A rail cart's drive chain runs under the deck, closed on the outside by a cover. This part closes the inner side round the axle's sprocket. We need 150 a year.

All positions are from the axle's centre, forward and up:
- A steel mounting plate ends 32 mm behind the axle. It has tapped M6 holes at (-66, -45) and (-66, 70).
- The sprocket's hub, 60 mm across, turns through the guard at up to 167 rpm.
- A speed sensor's lock nut, 19.6 mm over its corners, must seat on the plate at (-44, 24).
- The chain reaches 55 mm from the axle's centre.
- The outer cover ends at 85 forward and 67 down; close the same outline.
- A frame tube's underside lies at 103 up.
- The guard carries no load. It gets wet with spray and fertiliser.

Nothing loads this guard, so a flat 1.5 mm sheet of DC01 is enough, laser-cut and powder-coated against the spray. A flat blank needs no fold.

It measures 163 × 168 mm. The front and lower edges follow the outer cover at 85 and 67 mm from the axle, and the upper edge stops at 101 mm, 2 mm under the frame tube. The rear edge lies 12 mm behind the screws, which leaves a 46 mm lap on the mounting plate.

The hub's hole is 66 mm across, 3 mm clear all round. It is closed, not a slot, so the guard must be threaded onto the axle before the bearings, but it leaves no open slot toward the chain. A 22 mm hole lets the sensor's nut sit directly on the thick plate, where it can be tightened without pinching thin sheet. Two 6.6 mm holes take the M6 screws.

The part in CadQuery (millimetres):

```python
"""Axle guard."""

import cadquery as cq

RAIL_TOP = 170
SKIN = 1.5
SHEET = 2
CLEAR = {3: 3.4, 4: 4.5, 5: 5.5, 6: 6.6, 8: 9, 10: 11, 14: 15.5}  # clearance holes
DECK_TOP = 390
TUBE = 40
FRAME_TOP = DECK_TOP - SHEET
FRAME_BOTTOM = FRAME_TOP - TUBE
TREAD_D = 150
AXLE_Z = RAIL_TOP + TREAD_D / 2
DRIVE_Y = 1130
AXLE_D = 25
CHAIN_08B = (12.7, 8.51, 7.75, 17, 11.8, 7.2)
TRAVEL_TEETH = (24, 20)
SPROCKET_08B_L = 28
PULSE_Y, PULSE_Z = DRIVE_Y - 44, AXLE_Z + 24  # facing the axle sprocket's teeth
TRAVEL_GUARD_Y = (914, DRIVE_Y + 85)
TRAVEL_GUARD_Z = 178
AXLE_GUARD_SCREWS = [(1064, 200), (1064, 315)]


def rel(points, origin):
    """Points of the cart's layout, measured from a piece's own origin."""
    return [tuple(a - b for a, b in zip(p, origin)) for p in points]


SPROCKETS = {
    "Axle sprocket": (CHAIN_08B, TRAVEL_TEETH[0], AXLE_D, 60, SPROCKET_08B_L, 6, 15),
}

origin = (DRIVE_Y, AXLE_Z)
(u0, v0), (u1, v1) = rel([(AXLE_GUARD_SCREWS[0][0] - 12, TRAVEL_GUARD_Z), (TRAVEL_GUARD_Y[1], FRAME_BOTTOM - 2)], origin)
guard = (
    cq.Workplane("XY")
    .box(u1 - u0, v1 - v0, SKIN, centered=False)
    .translate((u0, v0, 0))
    .edges("|Z")
    .fillet(5)
    .faces(">Z")
    .workplane(origin=(0, 0, 0))
    .hole(SPROCKETS["Axle sprocket"][3] + 6)
    .pushPoints(rel([(PULSE_Y, PULSE_Z)], origin))
    .hole(22)
    .pushPoints(rel(AXLE_GUARD_SCREWS, origin))
    .hole(CLEAR[6])
)

result = guard
```
